Design the small gear on a stepper motor that turns an optical grating by fractions of a degree. Heights are from the motor's mounting face.

- Shaft: round, 5 mm, ending at 22 mm. Its rear end lies open, flush with the motor's back. The gear must not slip or work loose on it.
- It drives a brass sector of module 0.5 and 20° pressure angle, cut as part of a 180-tooth wheel, at a ratio of 10:1. The sector lies between 8 and 12 mm, and its teeth are cut 0.04 mm thin.
- Centre distance: 49.5 mm. The motor's pilot has 0.1 mm of play in its bore, so the axes can come 0.05 mm closer. The teeth must not bind then.
- A spring keeps the teeth on one flank.
- Motor torque: up to 0.1 N m, reached when the sector is driven on to its stop.
- The motor's pilot reaches 2 mm.
- It works in a dark optical housing, at room temperature.
- 1,200 are needed a year.

The ratio and the sector fix 18 teeth on a 9 mm pitch circle. That is just enough teeth to avoid undercutting at 20°.

The shaft takes up much of so small a gear. Between the 4.98 mm bore and the tooth roots only 1.4 mm of metal is left, too little for a set screw. So the pinion is pressed on with 0.02 mm of interference. The press stretches that thin ring, which is why I choose 42CrMo4 bar, already tempered. Pressing it on takes about 2.6 kN, so the shaft's rear end must be backed to keep that force off the motor's bearings.

Blank and bore are turned and reamed in one chucking, and the teeth are hobbed afterwards, so they run true to the shaft. Blackening keeps the steel from reflecting light.

A width of 6 mm covers the 4 mm sector with 1 mm to spare at each side. Full motor torque puts 100 / 4.5 = 22 N on a tooth, about 22 / (4 x 0.5 x 0.31) = 36 MPa.

The teeth are cut 0.04 mm thin, like the sector's, which gives 0.08 mm of play. Axes 0.05 mm too close take up 2 x 0.05 x tan 20° = 0.036 mm, and the pinion's swelling on the shaft about 0.005 mm, so they still turn freely.

The part in CadQuery (millimetres):

```python
"""Pinion. Its lower end, z = 0 here, sits 7 mm above the motor's mounting face."""

from math import acos, cos, degrees, radians, sin, tan
import cadquery as cq

MODULE = 0.5
PINION_TEETH = 18
BACKLASH = 0.04
PINION_BORE = 4.98
PINION_T = 6


def polar(radius, angle):
    return radius * cos(radians(angle)), radius * sin(radians(angle))


def gear_outline(teeth, numbers):
    """Draws the involute teeth with these numbers, from gap to gap; tooth 0 lies on x."""
    pitch = MODULE * teeth / 2
    base, root, tip = pitch * cos(radians(20)), pitch - 1.25 * MODULE, pitch + MODULE

    def half(r):
        angle = acos(min(1, base / r))
        return 90 / teeth + degrees(tan(radians(20)) - radians(20) - tan(angle) + angle - BACKLASH / 2 / pitch)

    outline = cq.Workplane("XY").moveTo(*polar(root, 360 * numbers[0] / teeth - 180 / teeth))
    for n in numbers:
        middle = 360 * n / teeth
        outline = (
            outline.lineTo(*polar(root, middle - half(root)))
            .threePointArc(polar(pitch, middle - half(pitch)), polar(tip, middle - half(tip)))
            .lineTo(*polar(tip, middle + half(tip)))
            .threePointArc(polar(pitch, middle + half(pitch)), polar(root, middle + half(root)))
            .lineTo(*polar(root, middle + 180 / teeth))
        )
    return outline


pinion = (
    gear_outline(PINION_TEETH, range(PINION_TEETH))
    .close()
    .extrude(PINION_T)
    .faces(">Z")
    .workplane(origin=(0, 0, 0))
    .hole(PINION_BORE)
)

result = pinion
```
